This panel links the hand to a filing drawer: people pull the drawer by it, normally with up to 50 N, and sometimes tug at 200 N when the drawer is locked. Depths count from the drawer's face and heights from the front's lower edge. The drawer body, 384 mm wide, meets the panel's rear side 21 mm back with 12 mm flanges. A thin outer skin wraps round it, with side returns 404.8 mm apart inside and a bottom flange 0.6 mm thick; it leaves the face open for the grip from 255 to 298 mm. There the skin slopes back to the panel's wall, meets it at 283 mm and lies on its front side up to 295 mm, for welding. Fingers reach in from below and need 15 mm of depth and a smooth edge. Nothing may stand in front of the face. Make 40,000 a year.

The grip has to lie within the 21 mm between face and body, so the panel itself forms it. The wall rises at the rear to 298 mm, folds forward to the face and then down 13 mm as a lip. The lip's edge is hemmed back up inside by 7 mm. Fingers therefore pull on a rounded fold 3.2 mm thick. The hem's cut edge is still within reach, 7 mm up, with only powder over it. Powder draws thin on a sharp edge, so a square-cut one would miss the smooth edge that fingers need: both corners of that edge are rounded to 0.2 mm on the blank, before folding.

The sheet is 0.8 mm DC01, blanked, folded and powder coated. With 50 N at the lip's lower edge, shared by 80 mm of fold, the stress is 50 × 12/(80 × 0.8²/6) = 70 MPa. A 200 N tug relies on the hem spreading it further, and is to be tested.

At the bottom a 12 mm flange folds forward and lies on the skin's own flange for welding. The panel is 404.4 mm wide, 0.2 mm less at each side than the space between the skin's returns. Filling all 404.8 mm would leave no play for the folding, and a skin 0.3 mm too narrow would jam or bulge.

CAD program (FreeCAD, mm):

```python
"""Inner front. The inner wall of the front; its top folds forward and down into the hemmed grip lip."""

import math

import FreeCAD as App
import Part
from FreeCAD import Vector

T, FRAME_T = 0.6, 0.8  # outer skin; this panel
LAP = 12
FRONT_W = 406
FRONT_H = 298
FRONT_D, HEM = 21, 7
LIP_H = 13
PLAY = 0.2  # at each side, to the skin's returns
EDGE_R = 0.2  # corners of the hem's cut edge, rounded on the blank

lip, hem = FRONT_H - LIP_H, 4 * FRAME_T
r_in, r_out = FRAME_T, 2 * FRAME_T  # bend radii
half_w = FRONT_W / 2 - T - PLAY

# bend centres
y_front, y_back = r_out, FRONT_D - r_out
z_bottom, z_lip, z_top = T + r_out, lip + r_out, FRONT_H - r_out
z_edge = lip + HEM - EDGE_R

# centre y, centre z, radius, start and end angle; straight runs join the arcs
arcs = [
    # outer face, from the bottom lap up and over to the end of the hem
    (y_back, z_bottom, r_out, -90, 0),
    (y_back, z_top, r_out, 0, 90),
    (y_front, z_top, r_out, 90, 180),
    (y_front, z_lip, r_out, 180, 360),  # a hem has no flat between its two folds
    (hem - EDGE_R, z_edge, EDGE_R, 0, 90),
    (hem - FRAME_T + EDGE_R, z_edge, EDGE_R, 90, 180),
    # inner face, back to the lap
    (y_front, z_lip, r_in, 360, 180),
    (y_front, z_top, r_in, 180, 90),
    (y_back, z_top, r_in, 90, 0),
    (y_back, z_bottom, r_in, 0, -90),
]

start = Vector(-half_w, FRONT_D - LAP, T)
end = Vector(-half_w, FRONT_D - LAP, T + FRAME_T)

edges = []
last = start
for y, z, r, a0, a1 in arcs:
    p0, p1, p2 = [
        Vector(-half_w, y + r * math.cos(math.radians(a)), z + r * math.sin(math.radians(a)))
        for a in (a0, (a0 + a1) / 2, a1)
    ]
    edges.append(Part.LineSegment(last, p0).toShape())
    edges.append(Part.Arc(p0, p1, p2).toShape())
    last = p2
edges.append(Part.LineSegment(last, end).toShape())
edges.append(Part.LineSegment(end, start).toShape())

front = Part.Face(Part.Wire(edges)).extrude(Vector(2 * half_w, 0, 0))

result = front
Part.show(result)
```
